Each roller of a gym sled turns on two 6003 ball bearings, 17 × 35 × 10, pressed into its ends against shoulders 48 mm apart. An M12 screw in the end of the fixed axle clamps both inner races against the axle's shoulder. Something must carry that clamping force from one inner race to the other, so that the balls aren't loaded sideways.

Requirements:
- slides over the 17 mm axle;
- touches only the inner races, which are 22.8 mm across;
- clears the roller's 25 mm bore, which turns round it;
- survives damp garages without maintenance;
- 5,000 pieces a year.

This is a plain tube whose length does the work. At 48 mm it equals the distance between the bearing shoulders, so tightening the screw locks the inner races without pulling them toward each other.

The outside is 22 mm: when the tube sits central, it is 0.4 mm inside the 22.8 mm race and 1.5 mm clear of the turning roller all round. The bore is 17.5 mm, which slides over the axle with 0.25 mm to spare on each side. Even clamped off centre, the tube's edge stays about 0.15 mm inside the race. An 18 mm bore would be slightly too loose: the edge could stand 0.1 mm past the race, over the seal. The tube has a 2.25 mm wall and 140 mm² of section. In mild steel S235 it yields at about 33 kN, which sets the upper limit for the screw's tension.

It is turned, so that the ends are square and the length is true, then tumbled to take off the burrs and zinc plated against the damp.

CAD program (FreeCAD, mm):

```python
"""Roller spacer."""

import FreeCAD as App
import Part
from FreeCAD import Vector

ROLLER_L = 68
BEARING = (17, 35, 10)


def ring(d, bore, length):
    return Part.makeCylinder(d / 2, length).cut(Part.makeCylinder(bore / 2, length))


SPACER_TUBE = (22, 2.25)  # diameter, wall; the 17.5 bore keeps the edge off the seals
section = SPACER_TUBE
length = ROLLER_L - 2 * BEARING[2]

result = ring(section[0], section[0] - 2 * section[1], length)
Part.show(result)
```
